At the tip of each drone arm a plastic housing holds the speed controller, and the rotor's motor stands on top. You design the lid between them, which also cools the controller. 60,000 a year, outdoors, hosed down.

Datum: rotor axis and the motor's seat; x points outboard.
- Motor: foot 74 mm across, four M4 screws from below on a 50 mm circle, at 45° to x. Its leads come down at x 45, in a grommet for an 11 mm hole, potted with silicone; a 15 mm washer and a screw head under its shaft reach 4 mm below the seat. Its bell, 110 mm across, spins 8 mm above the seat.
- Housing rim: 14 mm below the seat; a 120 mm circle joined to a tray 56 wide that ends at x −195. Six M3 screws come up through it at (41.8, ±49.8), (−62, ±33) and (−176, ±33). Foam on the rim is squeezed to 1 mm.
- Controller: top face 7.5 below the seat, M3 screws at (−179, ±17) and (−38, ±17). A 40 × 30 heat pad lies at x −68.
- Thrust 132 N, torque 5.8 N m.

Carrying a motor and shedding heat both call for metal, and the outline is too irregular to machine from solid at this volume. A die casting in A380 gives a shallow lid with a 2.2 mm wall, 3° of draft and rounded edges.

The controller hangs from four posts, and its pad presses on the ceiling. On the outside, seven fins, 2 mm thick and 6 mm high, run from x −64 to −186. They begin outside the spinning bell and stand in the rotor's air. Their cooling has to be tested.

Six lugs flare into the wall to spread the thrust. Under each, a 1 mm stop sets the foam's squeeze. The posts' M3 holes are blind, drilled 5.8 mm deep, so no water gets in through them. An 11 mm hole passes the motor leads, and a 20 mm one clears the shaft's washer. Left dry, the joint between the motor's foot and the deck would let wash water creep under the foot and drip through the 20 mm hole onto the controller. So the foot is bedded on a thin ring of silicone, 64 mm across, that runs outside its four screws, midway between their holes and the foot's edge. The silicone is a neutral-curing one, as the acid from the common kind attacks metal and electronics. The screws are tightened while it is wet, so the foot still seats firmly on the deck. Their tapped holes go right through the foot, and wash water falls on them through the bell's vents, so the screws are also set in a threadlocker that seals. Whoever changes a motor has to cut the silicone and renew both. The screw holes are drilled and tapped in a jig, then the deck is painted.

The model, in build123d:

```python
"""Motor deck. Carries the motor, and is lid and heat sink of the speed controller.

Heights count from the arm's axis; the motor's seat is at z 48."""

import math
from build123d import *

DRAFT = 1
CAST_DRAFT = 3
CLEAR = {3: 3.4, 4: 4.5, 5: 5.5, 6: 6.6}  # clearance holes, ISO 273
ESC_X = -88
ESC_TOP = 40.5
ESC_HOLES = [(x, y) for x in (-91, 50) for y in (-17, 17)]
ESC_THREAD = 5
ESC_DRILLED = 5.8
MOUNT_RIM = 34
BOWL_R = 60
TRAY_END = -195
TRAY_HALF = 28
TRAY_R = 10
DECK_TOP = 48
DECK_WALL = 2.2
DECK_EAR_D = 11
DECK_EAR_H = 5
EAR_OUT = 5
EAR_ANGLE = 50
EAR_XS = (-62, -176)
DECK_STOP_D = 6
DECK_GASKET_T = 1
DECK_BORE = 20
PHASE_X = 45
PHASE_HOLE = 11
FINS, FIN_PITCH, DECK_FIN, FIN_H, FIN_FROM, FIN_TO = 7, 7, 2, 6, -186, -64
BASE_PCD = 50


def sin(degrees):
    return math.sin(math.radians(degrees))


def cos(degrees):
    return math.cos(math.radians(degrees))


def tan(degrees):
    return math.tan(math.radians(degrees))


DECK_RIM = MOUNT_RIM + DECK_GASKET_T
DECK_LUGS = [lug for s in (1, -1) for lug in (((BOWL_R + EAR_OUT) * cos(EAR_ANGLE), s * (BOWL_R + EAR_OUT) * sin(EAR_ANGLE), s * EAR_ANGLE),
                                              *[(x, s * (TRAY_HALF + EAR_OUT), s * 90) for x in EAR_XS])]
DECK_EARS = [(x, y) for x, y, _ in DECK_LUGS]
CUT = Mode.SUBTRACT


def rounded(corners, radius=0):
    """A polygon with round corners; a third number is that corner's own radius."""
    spots, arcs, ends = [Vector(*corner[:2]) for corner in corners], [], []
    for before, spot, after, corner in zip([spots[-1], *spots], spots, [*spots[1:], spots[0]], corners):
        r, a, b = corner[2] if len(corner) > 2 else radius, (before - spot).normalized(), (after - spot).normalized()
        half = a.get_angle(b) / 2
        ends.append((spot + a * (r / tan(half)), spot + b * (r / tan(half))))
        arcs.append([Edge.make_three_point_arc(ends[-1][0], spot + (a + b).normalized() * (r / sin(half) - r), ends[-1][1])] if r else [])
    edges = [edge for arc, here, there in zip(arcs, ends, [*ends[1:], ends[0]]) for edge in (*arc, Edge.make_line(here[1], there[0]))]
    face = Face(Wire(edges))
    return face if face.normal_at().Z > 0 else rounded(corners[::-1], radius)


def oblong(x0, x1, y0, y1, radius=0):
    return rounded([(x0, y0), (x1, y0), (x1, y1), (x0, y1)], radius)


def discs(diameter, centres=((0, 0),)):
    with BuildSketch() as sketch:
        with Locations(*centres):
            Circle(diameter / 2)
    return sketch.sketch


def circle_of(count, diameter, start=0):
    return [(diameter / 2 * cos(start + 360 * k / count), diameter / 2 * sin(start + 360 * k / count)) for k in range(count)]


def prism(sketch, start, end, draft=0, on=Plane.XY, mode=Mode.ADD):
    """Extrudes a sketch from one height over a plane to another, narrowing by the draft."""
    with BuildPart() as feature:
        extrude(sketch, amount=abs(end - start), dir=(0, 0, 1), taper=draft)
    add(on.offset(start).location * (feature.part if end > start else feature.part.mirror(Plane.XY)), mode=mode)


def holes(diameter, start, end, centres=((0, 0),), on=Plane.XY, draft=0):
    prism(discs(diameter, centres), start, end, draft, on, CUT)


def tub(outline, rim, floor, edge_r, draft=DRAFT):
    """A drafted block with a round edge at its closed end."""
    with BuildPart() as body:
        prism(outline, rim, floor, draft)
        fillet(body.edges().group_by(Axis.Z)[0 if floor < rim else -1], edge_r)
    return body.part


def tray_plan(wall=0):
    return oblong(TRAY_END + wall, -TRAY_HALF, wall - TRAY_HALF, TRAY_HALF - wall, TRAY_R - wall)


def deck_lug(x, y, heading):
    """A screw lug that flares into the wall."""
    r, flare, back = DECK_EAR_D / 2, 30, EAR_OUT + 5
    tip = r / sin(flare)
    return Pos(x, y) * Rot(0, 0, heading) * rounded([(-back, -(back + tip) * tan(flare)), (tip, 0, r), (-back, (back + tip) * tan(flare))])


ESC_POSTS = [(ESC_X + x, y) for x, y in ESC_HOLES]
BASE_SCREWS = circle_of(4, BASE_PCD, 45)


def deck_casting():
    ceiling = DECK_TOP - DECK_WALL
    with BuildPart() as deck:
        add(tub(discs(2 * BOWL_R), DECK_RIM, DECK_TOP, 3.5, CAST_DRAFT))
        add(tub(tray_plan(), DECK_RIM, DECK_TOP, 3, CAST_DRAFT))
        for lug in DECK_LUGS:
            prism(deck_lug(*lug), DECK_RIM, DECK_RIM + DECK_EAR_H, CAST_DRAFT)
        prism(discs(DECK_STOP_D, DECK_EARS), DECK_RIM, MOUNT_RIM, CAST_DRAFT)
        add(tub(discs(2 * (BOWL_R - DECK_WALL)), DECK_RIM, ceiling, 1.5, CAST_DRAFT), mode=CUT)
        add(tub(tray_plan(DECK_WALL), DECK_RIM, ceiling, 1, CAST_DRAFT), mode=CUT)
        for k in range(FINS):
            y = (k - (FINS - 1) / 2) * FIN_PITCH
            prism(oblong(FIN_FROM, FIN_TO, y - DECK_FIN / 2, y + DECK_FIN / 2), DECK_TOP, DECK_TOP + FIN_H, CAST_DRAFT)
        prism(discs(7, ESC_POSTS), ceiling, ESC_TOP, 5)
        holes(DECK_BORE, ceiling, DECK_TOP, draft=2 * CAST_DRAFT)
        holes(PHASE_HOLE, ceiling, DECK_TOP, [(PHASE_X, 0)], draft=2 * CAST_DRAFT)
    return deck.part


with BuildPart() as deck:
    add(deck_casting())
    holes(CLEAR[4], MOUNT_RIM, DECK_TOP, BASE_SCREWS)  # set in sealing threadlocker, inside a 64 mm ring of silicone under the motor's foot
    holes(3, MOUNT_RIM, DECK_RIM + DECK_EAR_H, DECK_EARS)
    holes(3, ESC_TOP, ESC_TOP + ESC_THREAD, ESC_POSTS)
    holes(2.5, ESC_TOP, ESC_TOP + ESC_DRILLED, ESC_POSTS)

result = deck.part
```
